A robot's elbow joint is bolted to the 11 mm thick aluminium roof of a hollow arm by eight M6 screws of class 12.9 on a 104 mm circle, the first 22.5° from the arm's line, each tightened to about 16 kN so that the joint holds 127 N m of drive torque by friction. What is needed is a piece that lies under the screw heads on the roof's inner face and keeps them from sinking into the aluminium (6063-T6, yield about 210 MPa). It has to enter through a Ø120 hole in the arm's floor and leave the middle 80 mm open for a filler plug and tools; the arm works indoors, and 400 pieces are needed a year.

An M6 head bears on only π/4 × (10² − 6.6²) = 44 mm², so 16 kN would press on the aluminium with 360 MPa, well over its yield. A steel ring between them solves that for all eight screws at once.

I cut it by laser from 5 mm C45 and plate it with zinc; it is flat and needs no other work. The outside is 118 mm, which passes the 120 mm hole flat with 1 mm to spare all round. The inside is 90 mm, so the screw circle runs down the middle of a 14 mm wide band, with 3.7 mm of steel either side of each 6.6 mm hole.

The screws stand 40 mm apart, too far for 5 mm of steel to share their load over the whole ring, so I count only a circle as wide as the band under each head: 16 kN / (π/4 × (14² − 6.6²)) = 16 kN / 120 mm² = 134 MPa on the roof, under its yield of 210 MPa. One ring is also easier to hold up from below than eight loose washers.

CAD program (build123d, mm):

```python
"""Elbow clamp ring."""

from math import cos, radians, sin
from build123d import *

CLEAR = {3: 3.4, 4: 4.5, 5: 5.5, 6: 6.6, 8: 9}  # ISO 273 medium


def polar(r, angle):
    return r * cos(radians(angle)), r * sin(radians(angle))


def circle_of(count, pcd, z, start=0, x=0):
    return [(x + u, v, z) for u, v in (polar(pcd / 2, start + 360 * k / count) for k in range(count))]


def at_level(spots, z):
    return [(x, y, z) for x, y, _ in spots]


ELBOW_CLAMP_W = 14
CLAMP_T = 5
RING_PCD = 104
RING_SCREWS_OUT = circle_of(8, RING_PCD, 0, 22.5)


def round_cutouts(spots, d):
    with Locations(*spots):
        Circle(d / 2, mode=Mode.SUBTRACT)


pcd = RING_PCD
width = ELBOW_CLAMP_W
spots = RING_SCREWS_OUT
screw = 6

with BuildPart() as ring:
    with BuildSketch():
        Circle((pcd + width) / 2)
        round_cutouts([(0, 0)], pcd - width)
        round_cutouts(at_level(spots, 0), CLEAR[screw])
    extrude(amount=CLAMP_T)

result = ring.part
```
